- Four posts hold the equipment tray in a round aluminium hull; 20 are needed a year.
- The hull's floor inside is a sphere of 258 mm radius, in 2 mm aluminium 5052. Each post stands on it upright, 125 mm from the hull's axis.
- The tray's underside lies 68 mm above the floor's lowest point. One M4 screw from above fixes it to each post, reaching up to 8 mm in.
- The tray with its load weighs 4 kg. A knock of three times its weight gives 30 N sideways at the top of each post.
- The floor must stay whole and watertight.
- Welding heat moves things in the hull, but the four screws must still line up with the tray.

At 125 mm radius the floor has risen 32.3 mm and slopes by 29 degrees. A piece of 16 mm round bar, sawn square on top and at 29 degrees below, fits there: 35.5 mm long on its axis. That is 0.2 mm short of the floor, a gap for the weld. Aluminium 6061-T6 welds to the hull, and nothing pierces the skin.

Strength is no issue. 30 N at the longest side, 40 mm, gives 1.2 N m, or 3 MPa in a 16 mm bar. The 2 mm floor round its foot bears more: taken as a flat plate, about M / (r t²) = 1200 / (8 x 2²) = 38 MPa, still below the 65 MPa at which welded 5052 may yield. The diameter leaves 6 mm of metal round the M4 thread and a broad rest for the tray.

The thread is 11 mm deep in a hole of 14 mm, which stays well inside even the short side's 31 mm. It is drilled and tapped only after welding, in a jig, so that weld distortion doesn't shift the screws.

The model, in build123d:

```python
"""Tray post. The origin is the middle of its top face, with z up and x pointing away from the hull's axis.
BOWL_DEPTH, CROWN_Z and TRAY_Z (the tray's top face) count from the top of the hull's flange, 168 above the floor's lowest point."""

import math
from build123d import *

DOWN = (Align.CENTER, Align.CENTER, Align.MAX)
PITCH = {3: 0.5, 4: 0.7, 5: 0.8, 8: 1.25, 12: 1.5}
BOWL_DEPTH = 170
CROWN_R = 260
WALL = 2
CROWN_Z = CROWN_R - BOWL_DEPTH
TRAY_T = 4
TRAY_Z = -96
POST_D, POST_CIRCLE, POST_THREAD_L = 16, 250, 11  # drilled and tapped after welding, in a jig held by the bolt holes in the hull's rim
POST_SLOPE = round(math.degrees(math.asin(POST_CIRCLE / 2 / (CROWN_R - WALL))))
POST_L = round(TRAY_Z - TRAY_T - CROWN_Z + math.sqrt((CROWN_R - WALL) ** 2 - (POST_CIRCLE / 2) ** 2) - 0.2, 1)

with BuildPart() as post:
    Cylinder(POST_D / 2, POST_L + POST_D, align=DOWN)
    split(bisect_by=Plane(Pos(0, 0, -POST_L) * Rot(0, -POST_SLOPE, 0)))
    Hole(4 / 2, POST_THREAD_L)
    Hole((4 - PITCH[4]) / 2, POST_THREAD_L + 3)

result = post.part
```
